The nose closes the rear end of a drilling robot below the dust extractor, and carries sensors and strap eyes. Take y back from the rear deck's edge, x from the middle, z from the floor.

- The deck's top is at z 230 and 730 mm wide over the skirts. It has four M8 bolts at x ±180 and ±335, y -14.
- A laser scanner of 350 g stands on top, with M5 screws from below at x ±28, y 39.
- A floor sensor, 38 x 42 x 30 mm with four M5 threads on 24 x 26, sits inside at about y 51, z 88. It looks down and may lean up to 40 degrees.
- M8 eye bolts at z 205, x 0 and ±300, each take 450 N from a strap.
- Edge sensors with their eyes at x ±343, y -41, z 195 look down, outward and back in a 30 degree field. Keep their view free.
- Stay within y 129 and at least 40 mm off the floor.

60 a year.

Straps pull on this piece and the scanner needs a steady seat, so it is one sheet of S235, 3.04 mm thick, laser-cut, brushed, bent and powder coated.

- The flat top laps 31 mm onto the deck, under the four M8 bolts, and reaches y 94.
- In plan the end has three faces, a middle one 280 mm wide and two slanting back to the corners. Each has an 84 mm band turned straight down. The band stiffens the top and holds the eye bolts close below it, so a strap has little leverage.
- Below the band each face turns under by another 35 degrees as a chin. It ends about 52 mm above the floor and gives the floor sensor its seat.
- The chins are mitred where they meet. Their outer ends are cut back by 110 mm, since full-width chins would run into the edge sensors' view.
- Six bends in one blank need no welding.

The model, in CadQuery:

```python
"""Nose. The rear deck's edge, y 0 in the brief, lies at y = 846 here; x and z are the same."""

import math
import cadquery as cq

T3 = 3.04
BEND_R = 4
CLEAR = {3: 3.4, 4: 4.5, 5: 5.5, 6: 6.6, 8: 9, 10: 11}
HALF = 365
SEAM_Z = 230
TAIL_Y = 848
NOSE_X, NOSE_Y, NOSE_FROM, NOSE_BAND, NOSE_CHIN, CHIN_ANGLE = 140, 940, 815, 84, 118, 35
UP = (0, 0, 1)
AFT = (0, 1, 0)
RIGHT = (1, 0, 0)
LEFT = (-1, 0, 0)
GAP = 0.5

CHIN_DOWN = 75
CHIN_TILT = math.radians(CHIN_ANGLE)
CHIN_WAY = (0, math.cos(CHIN_TILT), -math.sin(CHIN_TILT))
CHIN = cq.Plane(
    origin=(0, NOSE_Y - CHIN_DOWN * math.sin(CHIN_TILT), SEAM_Z + T3 - NOSE_BAND - CHIN_DOWN * math.cos(CHIN_TILT)),
    xDir=LEFT,
    normal=CHIN_WAY,
)
DROP_HOLES = [(u, v) for v in (-13, 13) for u in (-12, 12)]
NOSE_BOLTS = [(x, 832) for x in (-335, -180, 180, 335)]
SCANNER_Y = 885
SCANNER_SCREWS = [(x, SCANNER_Y) for x in (-28, 28)]
NOSE_CORNER = TAIL_Y + 8
NOSE_TURN = math.atan2(NOSE_Y - NOSE_CORNER, HALF - NOSE_X)
SIDE_EYE = cq.Plane(
    origin=(300, NOSE_CORNER + (HALF - 300) * math.tan(NOSE_TURN), 205),
    xDir=UP,
    normal=(math.sin(NOSE_TURN), math.cos(NOSE_TURN), 0),
)
FRONT_EYE = cq.Plane(origin=(0, NOSE_Y, 205), xDir=RIGHT, normal=AFT)
TOP = cq.Plane(origin=(0, 0, SEAM_Z + T3), xDir=RIGHT, normal=UP)


def holes(plane, points, d):
    """Cutters through the sheet, from the face that the plane lies on."""
    return cq.Workplane(plane).pushPoints(points).circle(d / 2).extrude(-T3)


def flange(start, turn, width, first, last):
    """A band bent down from the top sheet, and the chin bent back below it. first, last: the chin's taper at each end."""
    outer, inner = BEND_R + T3, BEND_R
    setback = outer * math.tan(CHIN_TILT / 2)
    low = setback - NOSE_BAND

    def on_bend(r, v, angle):
        return r * math.cos(angle), v + r * math.sin(angle)

    plane = cq.Plane(
        origin=(*start, SEAM_Z + T3),
        xDir=(math.sin(turn), math.cos(turn), 0),
        normal=(math.cos(turn), -math.sin(turn), 0),
    )
    band = (
        cq.Workplane(plane)
        .moveTo(0, 0)
        .threePointArc(on_bend(outer, -outer, math.pi / 4), (outer, -outer))
        .lineTo(outer, low)
        .threePointArc(on_bend(outer, low, -CHIN_TILT / 2), on_bend(outer, low, -CHIN_TILT))
        .lineTo(*on_bend(inner, low, -CHIN_TILT))
        .threePointArc(on_bend(inner, low, -CHIN_TILT / 2), (inner, low))
        .lineTo(inner, -outer)
        .threePointArc(on_bend(inner, -outer, math.pi / 4), (0, -T3))
        .close()
        .extrude(width)
    )

    chin_plane = cq.Plane(
        origin=plane.toWorldCoords((*on_bend(outer, low, -CHIN_TILT), 0)),
        xDir=plane.zDir,
        normal=plane.xDir * math.cos(CHIN_TILT) - plane.yDir * math.sin(CHIN_TILT),
    )
    flat = NOSE_CHIN - setback
    chin = (
        cq.Workplane(chin_plane)
        .polyline([(0, 0), (width, 0), (width - last, flat), (first, flat)])
        .close()
        .extrude(-T3)
    )
    return band.union(chin)


# the top sheet's corners, where the bends begin
setback = BEND_R + T3
front_x, front_y = NOSE_X - setback * math.tan(NOSE_TURN / 2), NOSE_Y - setback
side_x, side_y = HALF - setback * math.sin(NOSE_TURN), NOSE_CORNER - setback * math.cos(NOSE_TURN)
mitre = NOSE_CHIN * math.sin(CHIN_TILT) * math.tan(NOSE_TURN / 2)

top = (
    cq.Workplane(TOP)
    .polyline([
        (HALF, NOSE_FROM), (side_x, side_y), (front_x, front_y),
        (-front_x, front_y), (-side_x, side_y), (-HALF, NOSE_FROM),
    ])
    .close()
    .extrude(-T3)
    .cut(holes(TOP, NOSE_BOLTS, CLEAR[8]))
    .cut(holes(TOP, SCANNER_SCREWS, CLEAR[5]))
)

front = (
    flange((-front_x + GAP, front_y), 0, 2 * (front_x - GAP), mitre, mitre)
    .cut(holes(FRONT_EYE, [(0, 0)], CLEAR[8]))
    .cut(holes(CHIN, DROP_HOLES, CLEAR[5]))
)

side_start = (front_x + GAP * math.cos(NOSE_TURN), front_y - GAP * math.sin(NOSE_TURN))
side_width = math.hypot(side_x - front_x, side_y - front_y) - GAP
side = flange(side_start, NOSE_TURN, side_width, mitre, 110).cut(holes(SIDE_EYE, [(0, 0)], CLEAR[8]))

result = top.union(front).union(side).union(side.mirror("YZ"))
```
